Three devices on the side of a vehicle's cabinet must not stick out, because the vehicle works close to racks and walls. They need a sunken mounting, welded behind a window in the 1.5 mm side wall.

The window is 188 x 72 with its centre as origin, x along the wall. On the centreline:
- x = -57: battery isolator. 60 mm square flange, 44 mm body going through, M4 screws on a 46 mm square, handle 20 mm high.
- x = 18: charge socket, 22 mm panel thread, 32 mm rim, 15 mm high.
- x = 66: key switch, 16 mm panel thread, 20 mm high.

Fitters replace the isolator from outside only. The charging plug is pulled out by hand every shift. 100 a year, used indoors.

The tallest devices stand 20 mm high, so the mounting face lies 22 mm behind the wall's outer surface, and everything stays 2 mm inside the body.

A tray folded from one 1.52 mm DC01 blank does this without a drawing tool. The inside measures 190 x 74, slightly more than the window, so the tray's edges meet the wall's inner face and are hidden once welded. The height leaves 7 mm above and below the isolator's flange. The four sides also stiffen the face against the daily pull on the plug.

The sides stop about 4 mm short of each corner, so the bends don't run into each other.

The face has a 45 mm hole for the isolator with four pressed-in M4 nuts, so it comes off from outside. The other holes are 22.3 and 16.2 mm. The tray is powder coated with the cabinet.

CAD program (CadQuery, mm):

```python
"""Switch recess. z = 0 is the face that the isolator sits on."""

import cadquery as cq

SKIN = 1.52
CLINCH_HOLE = {4: 5.4, 5: 6.4, 6: 8.7}
BIG_HOLE = 22.3
SMALL_HOLE = 16.2
RECESS = (190, 74)
RECESS_D = 22
ISOLATOR_X, CHARGE_X, RELEASE_X = -57, 18, 66
ISOLATOR_HOLE = 45
ISOLATOR_BOLTS = 46


def folded(width, length, t):
    """Channel of sheet t thick, width over its walls, that runs along y; its bends are square, with an inside radius of t."""
    outside = (
        cq.Workplane("XY", origin=(0, 0, -t))
        .box(width, length, RECESS_D, centered=(True, True, False))
        .edges("|Y and <Z")
        .fillet(2 * t)
    )
    inside = (
        cq.Workplane("XY")
        .box(width - 2 * t, length, RECESS_D - t, centered=(True, True, False))
        .edges("|Y and <Z")
        .fillet(t)
    )
    return outside.cut(inside)


(x, y), corner = (size / 2 + SKIN for size in RECESS), 2 * SKIN + 1
tray = folded(2 * x, 2 * (y - corner), SKIN).union(
    folded(2 * y, 2 * (x - corner), SKIN).rotate((0, 0, 0), (0, 0, 1), 90)
)

result = (
    tray.copyWorkplane(cq.Workplane("XY"))
    .pushPoints([(ISOLATOR_X, 0)])
    .hole(ISOLATOR_HOLE)
    .pushPoints([(CHARGE_X, 0)])
    .hole(BIG_HOLE)
    .pushPoints([(RELEASE_X, 0)])
    .hole(SMALL_HOLE)
    .pushPoints(
        [
            (ISOLATOR_X + i * ISOLATOR_BOLTS / 2, j * ISOLATOR_BOLTS / 2)
            for i in (-1, 1)
            for j in (-1, 1)
        ]
    )
    .hole(CLINCH_HOLE[4])
)
```
